Inside an aluminium tube of 14 mm bore lies a drone's motor controller, a circuit board 58 mm long, 12 mm wide and 1 mm thick, and it must not touch the metal. This piece holds the board on the tube's axis and slides in with it from the tube's end. On top of the board, a heat spreader 9.6 mm wide has to reach the tube's wall. A round socket, 7 mm across, stands on the top 24.5 mm ahead of the board's middle and must stay free; the supply wires are soldered at the other end. The supply is 11.1 V, the air up to 35 °C, and the transistors warm up to about 80 °C. We use 2,000 a year.

The section is the same all along, and 2,000 a year are wanted, so an extruded profile sawn to length is cheapest per piece. Polycarbonate insulates and stands the warmth.

Outside it measures 13.6 mm, which slides in the 14 mm bore. The wall is 0.6 mm, because the 12 mm board needs a 12.4 mm bore. Four small ribs form two grooves, 1.2 mm high, that hold the board by its edges on the axis and overlap it by 0.75 mm each side.

The top is open by 10.2 mm, so the 9.6 mm spreader passes with 0.3 mm on each side and reaches the tube's wall.

At 56 mm, the sleeve can stop 1 mm short of the socket and still reach 7 mm beyond the board's other end, where it shields the soldered supply wires from below and at the sides. Above them it is open, but the tube's wall is about 4 mm or more above the board there, so joints trimmed to 2 mm stay clear of the metal. The board's last 9 mm, under the socket, stay outside it.

The part in CadQuery (millimetres):

```python
"""Controller sleeve. Insulates a motor controller from the tube and holds it by its edges.

x runs along the tube toward the socket, z up. The origin is the sleeve's middle; the board's middle lies at x = 8."""

import cadquery as cq

DRIVER_W = 12
DRIVER_T = 1
SLEEVE_D = 13.6
SLEEVE_BORE = 12.4
SLEEVE_L = 56
SLEEVE_RIB = 0.8
SLEEVE_SLOT = 10.2  # along its top, for the heat spreader

sleeve = (
    cq.Workplane("YZ", origin=(-SLEEVE_L / 2, 0, 0))
    .circle(SLEEVE_D / 2)
    .circle(SLEEVE_BORE / 2)
    .extrude(SLEEVE_L)
    .rarray(DRIVER_W - 0.3, DRIVER_T + 0.2 + SLEEVE_RIB, 2, 2)
    .rect(1.2, SLEEVE_RIB)
    .extrude(SLEEVE_L)
    .moveTo(0, SLEEVE_D / 2)
    .rect(SLEEVE_SLOT, SLEEVE_D)
    .cutBlind(SLEEVE_L)
)

result = sleeve
```
